- Shuts an unused hose connector on a sterile glass vessel.
- Datum: tip of the connector's cone, z pointing away from the connector.
- Cone: 3.8 mm across at the tip, widening evenly to 5.2 mm at z −9, with a 2.2 mm bore through it.
- Clamping sleeve: screws over cone and cap. Its 6.2 mm bore begins at z −6.3 and runs on past the tip.
- Up to 1 bar from inside; steam at 121 °C with the cap in place.
- Pushed on and pulled off by hand, with the sleeve removed.
- One per fermenter, so 200 a year.

Steam at 121 °C and a stretch fit by hand both point to silicone, and a small closed cup is simple to compression-mould.

The bore is 4 mm and 8 mm deep. It starts easily on the 3.8 mm tip and is stretched to about 5 mm at its mouth, so it grips by itself while the sleeve is put on.

The outside is 6 mm, which leaves a 1 mm wall and lets the sleeve pass over the relaxed end. Where the sleeve's bore begins, the cone leaves a gap of only 0.7 mm, so the wall is squeezed there and held. Pressure tries to push the cap off with at most 0.1 × 20 = 2 N.

The closed end is 1.5 mm thick, with a 1 mm radius round its edge.

The model, in build123d:

```python
"""Blind cap."""

from build123d import *

HOSE_D = 6
HOSE_BORE = 4


def outline(points, plane=Plane.XY):
    """A sketch through (u, v) points; a third number rounds that corner."""
    with BuildSketch(plane, mode=Mode.PRIVATE) as sketch:
        Polygon(*[p[:2] for p in points], align=None)
        for u, v, radius in (p for p in points if len(p) == 3):
            fillet(sketch.vertices().sort_by_distance((u, v))[0], radius)
    return sketch.sketch


def turn(*points, at=Location(), mode=Mode.ADD):
    revolve(at * outline(points, Plane.XZ), Axis(at), mode=mode)


BLIND_CAP = (HOSE_D, HOSE_BORE, 8)


def make_blind_cap(d, bore, depth):  # shuts a line that is not in use
    with BuildPart() as cap:
        turn((bore / 2, -depth), (d / 2, -depth), (d / 2, 1.5, 1), (0, 1.5), (0, 0), (bore / 2, 0))
    return cap.part


result = make_blind_cap(*BLIND_CAP)
```
